The rail that is screwed to the side of a pull-out shelf carries 128 N and rolls on two rows of 4 mm balls, centred 4.2 mm from the shelf's wall and 14.7 mm above and below mid-height. With lengths from its front end, M4 screws come through the wall at 55, 135, 315 and 415 mm, a leaf spring 0.8 mm thick lies on the rail's far side and is held at 157 mm by a neck 8.6 mm wide and 10 mm long, and on closing the rail must push the front edge of the next member, which lies 7.6 to 8.8 mm from the wall. Its rear end stops at 487 mm on a rubber block and must snap over that block's ridge, centred at 479 mm with its crest 1.4 mm from the wall; 40,000 a year, no welding.

A shallow channel suits the room: a flat web against the shelf's wall and two flanges with ball grooves of 2.02 mm radius. It is roll formed from 1.2 mm S355 strip and zinc plated.

The front end folds into a tab 20 mm wide that reaches 9.2 mm from the wall, so it overlaps the next member's edge and takes it home. Two tongues, 10 mm wide, fold over the leaf spring's neck. They fill the neck's length, so the spring cannot slide, and no rivet or weld is needed.

At the rear, two dimples 1.6 mm high are pressed in at 482.4 mm. They stand just behind the rubber ridge when the shelf is shut and overlap it by 1.4 mm, so a pull must squeeze the rubber first. Four 5.4 mm holes take self-clinching M4 nuts, because the sheet alone holds too little thread.

The model, in FreeCAD:

```python
"""Inner member. x runs toward the shelf's wall, which stands at x = 12.7; y runs from the rail's front end, z from mid-height."""

import FreeCAD as App
import Part
from FreeCAD import Vector
from math import cos, radians, tan

TRAY_Y = 255  # the shelf's middle, from the rail's front end
TRAY_SCREWS = (-200, -120, 60, 160)
SLIDE_H = 45
SLIDE_W = 12.7
MEMBER_T, ROLL_R = 1.2, 1
INNER_REAR = 487
RACE_R = 2.02
FLANK = 25
OUTER_BALL_X, INNER_BALL_X = 6, 8.5
INNER_LIP_X = 6.3
TRAY_NUT_HOLE = 5.4
SLIT = 1.2
FRONT_TAB = (20, 8.6)  # on the inner member, pushes the middle member home
CLASP_Y, CLASP_Z, CLASP_W = 157, 7.5, 10  # two are staked over the lock spring
LEAF_T = 0.8
DIMPLE_Y, DIMPLE_Z, DIMPLE_R, DIMPLE_H = 482.4, 6, 3, 1.6
TRAY_NUTS = [TRAY_Y + y for y in TRAY_SCREWS]
SLOPE = tan(radians(FLANK))
APEX = (RACE_R + MEMBER_T / 2) / cos(radians(FLANK))
BEND = ROLL_R + MEMBER_T / 2
INNER_WEB_X = SLIDE_W - MEMBER_T / 2
END = ROLL_R + MEMBER_T  # what a folded end takes of a member's length
OUTER_BALL_Z = SLIDE_H / 2 - MEMBER_T - RACE_R
INNER_BALL_Z = OUTER_BALL_Z - 2 * APEX + (INNER_BALL_X - OUTER_BALL_X) * SLOPE


def both_halves(half):
    return [(x, -z, r) for x, z, r in reversed(half)] + half


def on_flank(x, apex, slope, r=0):
    return x, apex[1] + abs(x - apex[0]) * slope, r


INNER_FLOOR = (INNER_BALL_X, INNER_BALL_Z - APEX, RACE_R)
INNER_LINE = both_halves([on_flank(INNER_WEB_X, INNER_FLOOR, SLOPE, ROLL_R), INNER_FLOOR, on_flank(INNER_LIP_X, INNER_FLOOR, SLOPE)])
FRONT_LINE = [(-SLIT, 0, 0), (BEND, 0, ROLL_R), (BEND, FRONT_TAB[1], 0)]
CLASP_LINE = [(-SLIT, 0, 0), (1, 0, ROLL_R), (2.6, MEMBER_T + LEAF_T, ROLL_R), (5.6, MEMBER_T + LEAF_T, 0)]


def bent_section(line, t, origin, x_dir, y_dir):
    """Sheet of thickness t about a middle line of (x, y, inside bend radius)."""
    normal = x_dir.cross(y_dir)
    points = [origin + x_dir * x + y_dir * y for x, y, _ in line]
    ways = [(b - a).normalize() for a, b in zip(points, points[1:])]
    across = [normal.cross(way) * (t / 2) for way in ways]

    # the ends of the straights and the middles of the bends, each with the step to the sheet's surface
    middle = [(points[0], across[0])]
    for i in range(1, len(points) - 1):
        before, after = ways[i - 1], ways[i]
        radius = line[i][2] + t / 2
        half_angle = before.getAngle(after) / 2
        reach = radius * tan(half_angle)
        inward = (after - before).normalize()
        step = (across[i - 1] + across[i]).normalize() * (t / 2)
        middle.append((points[i] - before * reach, across[i - 1]))
        middle.append((points[i] + inward * (radius / cos(half_angle) - radius), step))
        middle.append((points[i] + after * reach, across[i]))
    middle.append((points[-1], across[-1]))
    left = [p + n for p, n in middle]
    right = [p - n for p, n in reversed(middle)]

    edges = []
    for side, other in ((left, right), (right, left)):
        edges.append(Part.LineSegment(side[0], side[1]))
        for i in range(1, len(side) - 1, 3):
            edges.append(Part.Arc(side[i], side[i + 1], side[i + 2]))
            edges.append(Part.LineSegment(side[i + 2], side[i + 3]))
        edges.append(Part.LineSegment(side[-1], other[0]))
    return Part.Face(Part.Wire([edge.toShape() for edge in edges]))


# rolled section, behind the folded front end
member = bent_section(
    INNER_LINE, MEMBER_T, Vector(0, END, 0), Vector(1, 0, 0), Vector(0, 0, 1)
).extrude(Vector(0, INNER_REAR - END, 0))

# tray nut holes and the window that the clasps are bent out of
nut_holes = [
    Part.makeCylinder(TRAY_NUT_HOLE / 2, MEMBER_T, Vector(SLIDE_W - MEMBER_T, y, 0), Vector(1, 0, 0))
    for y in TRAY_NUTS
]
window = Part.makeBox(
    MEMBER_T,
    CLASP_W + 2 * SLIT,
    2 * CLASP_Z,
    Vector(SLIDE_W - MEMBER_T, CLASP_Y - CLASP_W / 2 - SLIT, -CLASP_Z),
)
member = member.cut(nut_holes + [window])

# front tab
front_tab = bent_section(
    FRONT_LINE, MEMBER_T, Vector(INNER_WEB_X, END, FRONT_TAB[0] / 2), Vector(0, -1, 0), Vector(-1, 0, 0)
).extrude(Vector(0, 0, -FRONT_TAB[0]))

# clasps
clasp = bent_section(
    CLASP_LINE, MEMBER_T, Vector(INNER_WEB_X, CLASP_Y - CLASP_W / 2, CLASP_Z), Vector(0, 0, -1), Vector(-1, 0, 0)
).extrude(Vector(0, CLASP_W, 0))
member = member.fuse([front_tab, clasp, clasp.mirror(Vector(0, 0, 0), Vector(0, 0, 1))])

# dimples, hollow from the web's outer face
dimples = [
    Vector(SLIDE_W - MEMBER_T - DIMPLE_H + DIMPLE_R, DIMPLE_Y, z) for z in (DIMPLE_Z, -DIMPLE_Z)
]
beyond_web = Part.makeBox(
    2 * DIMPLE_R,
    4 * DIMPLE_R,
    2 * DIMPLE_Z + 4 * DIMPLE_R,
    Vector(SLIDE_W, DIMPLE_Y - 2 * DIMPLE_R, -DIMPLE_Z - 2 * DIMPLE_R),
)
member = member.fuse([Part.makeSphere(DIMPLE_R, center).cut(beyond_web) for center in dimples])
member = member.cut([Part.makeSphere(DIMPLE_R - MEMBER_T, center) for center in dimples])

result = member.removeSplitter()
Part.show(result)
```
